On an inversion table this short arm stands on the front of the height-setting boom. It carries the footrest and the ankle lock.

From where its axis meets the boom's front face:
- Boom: 32 mm square tube. The arm leans 15° from square, toward the foot end.
- The lock's two side plates are clamped on its flanks, 30 mm apart, and cover it from 73 to 133 mm along its axis.
- Two M8 bolts in 12 mm sleeves cross it at 85 and 121 mm. They also hold the footrest.
- Standing user: 138 Nm at the root.
- Hanging user: 1,335 N parallel to the boom, up to 176 mm in front of its face.
- At least 1.5 against yield, and it must hold 5,340 N hanging, where slight bending is allowed.

Need: 10,000 a year, for indoor use.

Hanging rules: 1,335 N × 176 mm = 235 Nm at the root, against 138 Nm for standing. The lock plates fix the width at 30 mm, so 30 × 30 mm square tube gives them flat seats. With a 2.5 mm wall it has about 2,230 mm³ and sees 105 MPa.

S235 would pass for daily use, but 5,340 N puts 940 Nm on the root. Fully yielded, the section carries about 2,740 mm³ × 355 MPa = 970 Nm in S355, so the arm bends slightly and holds, with little to spare. In S235 it would fold.

The bolts run in sleeves that take the clamping force, so the hollow tube is not crushed. The 12.3 mm holes for them go through the flanks at mid-depth, where they cost little strength.

The tube is sawn with its root slanted by 15°, to sit flat on the boom for welding, and drilled in a jig. At 147 mm it reaches 14 mm past the lock plates; a plug closes the end after coating.

CAD program (CadQuery, mm):

```python
"""Foot arm."""

import math

import cadquery as cq

CORNER = 3  # the tube's outer corner radius
SPACER_HOLE = 12.3
FOOT_ARM = 30
FOOT_ARM_WALL = 2.5
FOOT_ARM_L = 147
FOOT_ARM_ANGLE = 15
REST_AT, REST_BOLTS = 103, 36  # along the foot arm
FOOT_BOLTS = (REST_AT - REST_BOLTS / 2, REST_AT + REST_BOLTS / 2)


def bar(w, r, start, end):
    return (
        cq.Workplane("XY", origin=(0, 0, start))
        .rect(w, w)
        .extrude(end - start)
        .edges("|Z")
        .fillet(r)
    )


arm = bar(FOOT_ARM, CORNER, -FOOT_ARM, FOOT_ARM_L).cut(
    bar(FOOT_ARM - 2 * FOOT_ARM_WALL, CORNER - FOOT_ARM_WALL, -FOOT_ARM, FOOT_ARM_L)
)

# the slanted foot end
rise = FOOT_ARM * math.tan(math.radians(FOOT_ARM_ANGLE))
below = (
    cq.Workplane("YZ")
    .polyline(
        [
            (-FOOT_ARM, rise),
            (FOOT_ARM, -rise),
            (FOOT_ARM, -2 * FOOT_ARM),
            (-FOOT_ARM, -2 * FOOT_ARM),
        ]
    )
    .close()
    .extrude(FOOT_ARM, both=True)
)

bolts = (
    cq.Workplane("YZ")
    .pushPoints([(0, z) for z in FOOT_BOLTS])
    .circle(SPACER_HOLE / 2)
    .extrude(FOOT_ARM, both=True)
)

result = arm.cut(below).cut(bolts)
```
